Two small servo motors drive a robot's wrist by toothed belts. Each hangs from one of these parts, which also lets the belt be tightened.

Coordinates are from the motor's axis, with x roughly along the belt:

- Motor: 0.8 kg, 40 mm square flange, pilot 30 mm across and 2.5 mm high, M4 clearance holes on a 46 mm circle at 45° to x. Its screws go in from the motor's side.
- The motor hangs through an opening that runs from x = -24 to x = 28. Milled seats lie beyond both ends.
- The seats have M4 threads at (-33, 9) and (33, -9). The belt leaves toward -x, so the first lies between its two runs and the second behind the pulley.
- The motor must move at least 3 mm along x, and be locked anywhere in that travel.
- The two motors' axes are 84 mm apart in x and 19 mm in y, with their seats on the same level.
- Belt pull: up to 150 N, 26 mm above the seats.

1,000 a year, in a closed housing.

A flat plate that bridges the opening is enough. It is 80 x 42 mm, laser cut from 4 mm DC01 and zinc plated. Nothing is bent.

The length comes from the neighbouring plate. At 84 mm between axes, two 80 mm plates leave 4 mm, and adjusting both fully toward each other uses all of it, so that they just touch. The 3 mm of travel that each motor needs, 1.5 mm either way, still leaves 1 mm between them.

A 30.3 mm hole centres the motor's pilot. Two M4 threads on the 46 mm circle take the motor's screws from below, so no nuts are needed under the belt.

Two slots, 8 mm long and 4.5 mm wide, lie over the threads in the seats. They give the 4 mm screws 8 - 4 = 4 mm of travel, and their screw heads can be reached with the belt on.

The plate is weakest beside the pilot hole, where 11.7 mm of width remains. The belt's moment, 150 × 26 = 3,900 N mm, is shared by the two ends, so this section bends by 1,950 / (11.7 × 4² / 6) = 63 MPa, which this steel bears.

CAD program (CadQuery, mm):

```python
"""Wrist motor plate."""

import cadquery as cq

CLEARANCE = {3: 3.4, 4: 4.5, 5: 5.5, 6: 6.6, 8: 9, 10: 11, 12: 13.5, 16: 18}

WRIST_MOTOR = {"pilot_d": 30, "pcd": 46, "screw": 4}
MOTOR_PLATE_T = 4
MOTOR_PLATE_L, MOTOR_PLATE_W, MOTOR_PLATE_SLOTS = 80, 42, [(-33, 9), (33, -9)]  # the slots lie clear of both belts

result = (
    cq.Workplane("XY")
    .box(MOTOR_PLATE_L, MOTOR_PLATE_W, MOTOR_PLATE_T, centered=(True, True, False))
    .edges("|Z")
    .fillet(3)
    .faces(">Z")
    .workplane(origin=(0, 0, MOTOR_PLATE_T))
    .hole(WRIST_MOTOR["pilot_d"] + 2 * 0.15)
    .polarArray(WRIST_MOTOR["pcd"] / 2, 45, 360, 2)
    .hole(WRIST_MOTOR["screw"])
    .pushPoints(MOTOR_PLATE_SLOTS)  # slots to tension the belt
    .slot2D(8, CLEARANCE[4])
    .cutThruAll()
)
```
